Between each bearing of a motor and its magnetic rotor there is a gap to be held at 4.5 mm. One design must serve both ends, 100,000 pieces a year.

- It slides over a 15.005 mm journal.
- At the rear it stands against the rotor's iron, where the shaft widens over the last 1.8 mm to 17.04 mm.
- At the front it stands against a shaft collar 18.5 mm across, with a groove 3.02 mm wide cut through it on one side.
- On the bearing side it may touch only the inner ring, 21.4 mm across, which turns with the shaft.
- Thrust through it: 285 N, made up of 225 N from the shaft and 60 N of bearing preload.
- It must not lead the magnets' flux into the bearing.

A steel ring would carry flux into the bearing, so this is a plain ring moulded in PA6-GF30. It is 4.5 mm long and 20.5 mm across at its wide end, which keeps it on the inner ring.

The bore has 0.2 mm of play on the journal. A countersink at the wide end, 1.8 mm deep, clears the cone where the shaft widens. At the rear that end faces the rotor. At the front the same piece is fitted with its wide end to the bearing.

The smallest contact is on the front collar, about 82 mm² after the groove that crosses it. There 285 N presses with 3.5 MPa, which is low for this plastic. The outside has 1° of draft and the bore a little more, so a simple two-plate mould does.

The part in CadQuery (millimetres):

```python
"""Spacer. The countersink at its wide end clears the cone where the shaft widens to carry the rotor's iron."""

import math
import cadquery as cq

SEAT_D = 17
SEAT_LEAD_IN = 1.8  # length of the cone where the shaft widens
SPACER_D = 20.5  # bears on the inner ring only
SPACER_LENGTH = 4.5
SPACER_PLAY = 0.2
BEARING_BORE = 15  # 6202
DRAFT = 1  # degrees, outside


def tan(degrees):
    return math.tan(math.radians(degrees))


bore, taper = (BEARING_BORE + SPACER_PLAY) / 2, SPACER_LENGTH * tan(DRAFT)
spacer = (
    cq.Workplane("XZ")
    .polyline(
        [
            ((SEAT_D + SPACER_PLAY) / 2 + taper, 0),
            (SPACER_D / 2, 0),
            (SPACER_D / 2 - taper, SPACER_LENGTH),
            (bore, SPACER_LENGTH),
            (bore + taper, SEAT_LEAD_IN),
        ]
    )
    .close()
    .revolve(360, (0, 0, 0), (0, 1, 0))
)

result = spacer
```
